At the upper end of a robot's gas strut, a roller bearing of 85 mm outside diameter sits in a steel eye, and this part closes the eye's open side against dust and splashes and keeps the bearing's outer ring on its shoulder. From the eye's face, which is flat out to 112 mm across, the 85 mm bore runs in to the outer ring 18.5 mm down; a retainer 54 mm across and its screw head turn inside, ending 2.5 mm below the face. The eye's face has six M4 holes on a 97 mm circle, threaded 8.4 mm deep. A strut 1° out of line pushes the ring outward with 0.4 kN, and 400 are wanted yearly.

Everything here is round and lightly loaded, so I turn the cap from 6061, drill it and paint it. The spigot and the flange's underside are masked and stay bare: the spigot has 0.04 mm of play in the bore, and a coat of 0.05 mm would bring it to 85.06 mm, too big to enter.

A spigot of 84.96 mm centres it in the bore and reaches 18.4 mm down. That leaves 0.1 mm to the outer ring: the ring cannot wander, yet the cap seats on the eye's face and does not squeeze the bearing. For that, the spigot's length and the depth of the eye's bore must each be held to ±0.05 mm; the usual ±0.2 mm on the spigot alone could close the gap.

The spigot is hollow, 72 mm across, and the hollow goes 3 mm past the eye's face. The retainer's screw head therefore has 5.5 mm of air above it. The crown over it is 7 mm thick.

The flange is 112 mm across, to match the flat face. Six M4 screws on a 97 mm circle share the 0.4 kN, under 70 N each, with their heads sunk 5 mm.

Splashes would creep through a dry joint, also by way of the screw holes. The flange's underside therefore gets a thin film of liquid gasket, all round and about each hole, and the cap is screwed down while the film is wet. What isn't squeezed out widens the 0.1 mm gap at the outer ring by a few hundredths at most, and cannot close it.

The part in FreeCAD (millimetres):

```python
"""Upper eye cap."""

import math
import FreeCAD as App
import Part
from FreeCAD import Vector


def polar(r, angle):
    return r * math.cos(math.radians(angle)), r * math.sin(math.radians(angle))


def ring(d, count, first=0):
    return [polar(d / 2, first + 360 * k / count) for k in range(count)]


CLEARANCE = {3: 3.4, 4: 4.5, 5: 5.5, 6: 6.6, 8: 9, 10: 11, 12: 13.5, 16: 17.5}  # ISO 273 medium
COUNTERBORE = {4: 8, 5: 10, 6: 11, 8: 15, 10: 20, 12: 20, 16: 26}
LEAD = 0.8
B2209 = (45, 85, 23)
UPPER_EYE = (62, -36, 30)  # radius, from, to


def turned(profile):
    """Revolves (r, z) corners about the Z axis."""
    points = [Vector(r, 0, z) for r, z in profile]
    face = Part.Face(Part.makePolygon(points + points[:1]))
    return face.revolve(Vector(0, 0, 0), Vector(0, 0, 1), 360)


def clearance_hole(d, seat, spot, grip, sunk):
    """A clearance hole with its counterbore."""
    u, v = spot
    hole = Part.makeCylinder(CLEARANCE[d] / 2, grip, Vector(u, v, seat - grip))
    return hole.fuse(Part.makeCylinder(COUNTERBORE[d] / 2, sunk, Vector(u, v, seat)))


def cap_outline(eye):
    """The spigot ends 0.1 short of the bearing's outer ring, and keeps it on its shoulder."""
    end = B2209[2] / 2 + 0.1 - eye[2]
    return [(36, end), (41.7, end), (42.48, end + LEAD), (42.48, 0), (56, 0), (56, 7), (53, 10), (0, 10), (0, 3), (36, 3)]


# The flange's underside stays bare and takes liquid gasket, all round and about each hole
result = turned(cap_outline(UPPER_EYE)).cut([clearance_hole(4, 5, spot, 5, 5) for spot in ring(97, 6)])
Part.show(result)
```
